- A wire feeder carries welding current and is screwed to a robot's steel shelf. This part keeps each M6 screw from connecting the two.
- Stack, measured up from the shelf's underside:
  - steel shelf, 4 mm, with a 10.4 mm hole;
  - insulating plate, 3 mm, with a 10.4 mm hole;
  - feeder foot, with the M6 thread.
- Below the shelf, the screw head bears on a steel washer 18 mm across.
- Screws are tightened to 3 Nm and must stay tight under a shaking 4.4 kg feeder.
- Metal dust settles here; 0 to 45 °C.
- Four per robot, 1,200 a year.

The screw must be kept from the shelf in two places: under its head and inside the hole. A collared bush does both.

A soft plastic would creep under the screw, so I turn it from phenolic laminate rod. At 3 Nm the screw pulls about 2,500 N. On the ring between the washer's edge and the shelf's hole that stays under 15 MPa.

The collar is 4 mm thick and 22 mm across, 2 mm beyond the washer all round, so dust has further to bridge. The 10 mm shank passes through the shelf and 2 mm into the insulating plate, which leaves no bare steel facing the screw. It stops 1 mm short of the feeder, so the clamping force goes through the collar and plate, not the shank. The bore is 6.2 mm, close round the M6 screw, to keep the wall thick.

The part in build123d (millimetres):

```python
"""Insulating bush. Its collar stands out beyond the steel washer, and its shank reaches through the shelf into the insulating plate.

z = 0 is the collar's lower face, on the washer; the shelf's underside lies at z = 4."""

import math
from collections import namedtuple
from build123d import *

POINT = 0.3  # length of a drill's point, in diameters


def level(z, x=0, y=0, way=1):
    """A plane square to z that looks up (1) or down (-1)."""
    return Plane((x, y, z), (1, 0, 0), (0, 0, way))


def hull(circles, inset=0.0):
    """The face inside a band that runs anticlockwise round circles (u, v, radius); a negative radius is a hollow."""
    circles = [(Vector(u, v), r - inset if r else 0) for u, v, r in circles]
    runs = []
    for (a, ra), (b, rb) in zip(circles, circles[1:] + circles[:1]):
        out = (b - a).normalized().rotate(Axis.Z, -math.degrees(math.acos((ra - rb) / (b - a).length)))
        runs.append((a + out * ra, b + out * rb, (b - a + out * (rb - ra)).normalized()))
    edges = []
    for (start, end, way), (following, _, _) in zip(runs, runs[1:] + runs[:1]):
        edges.append(Edge.make_line(start, end))
        if (following - end).length > 1e-6:
            edges.append(Edge.make_tangent_arc(end, way, following))
    return Face(Wire(edges))


def cornered(corners):
    """The circles that round the corners (u, v, radius) of an anticlockwise polygon."""
    points, circles = [Vector(c[0], c[1]) for c in corners], []
    for k, corner in enumerate(corners):
        radius = corner[2] if len(corner) > 2 else 0
        back, on = (points[k - 1] - points[k]).normalized(), (points[(k + 1) % len(points)] - points[k]).normalized()
        centre = points[k] + (back + on).normalized() * (radius / math.sin(math.radians(back.get_angle(on) / 2))) if radius else points[k]
        circles.append((centre.X, centre.Y, math.copysign(radius, on.cross(back).Z)))
    return circles


def outline(corners, inset=0.0):
    return hull(cornered(corners), inset)


def spun(profile, plane=Plane.XY):
    """The solid of revolution of a half section (radius, height, corner radius) about a plane's normal."""
    return Solid.revolve(Plane.XZ * outline(profile), 360, Axis.Z).moved(plane.location)


Cut = namedtuple("Cut", "kind plane d depth above lead more", defaults=(0, 0, None))
CUTS = []


def machine(cuts, tools):
    CUTS.extend(cuts)
    add(tools, mode=Mode.SUBTRACT)


def drill(planes, d, depth, above=0.01):
    tool = spun([(0, -depth - POINT * d), (d / 2, -depth), (d / 2, above), (0, above)])
    machine([Cut("drill", p, d, depth, above) for p in planes], [tool.moved(p.location) for p in planes])


SHELF_H = 4
BUSH_D = 10
BUSH_COLLAR = (22, 4)
BUSH_BORE, BUSH_END = 6.2, BUSH_COLLAR[1] + SHELF_H + 2
BUSH_SECTION = [(0, 0), (BUSH_COLLAR[0] / 2, 0), (BUSH_COLLAR[0] / 2, BUSH_COLLAR[1]), (BUSH_D / 2, BUSH_COLLAR[1]), (BUSH_D / 2, BUSH_END - 0.3), (BUSH_D / 2 - 0.3, BUSH_END), (0, BUSH_END)]

with BuildPart() as bush:
    add(spun(BUSH_SECTION))
    drill([level(BUSH_END)], BUSH_BORE, BUSH_END + 0.5)

result = bush.part
```
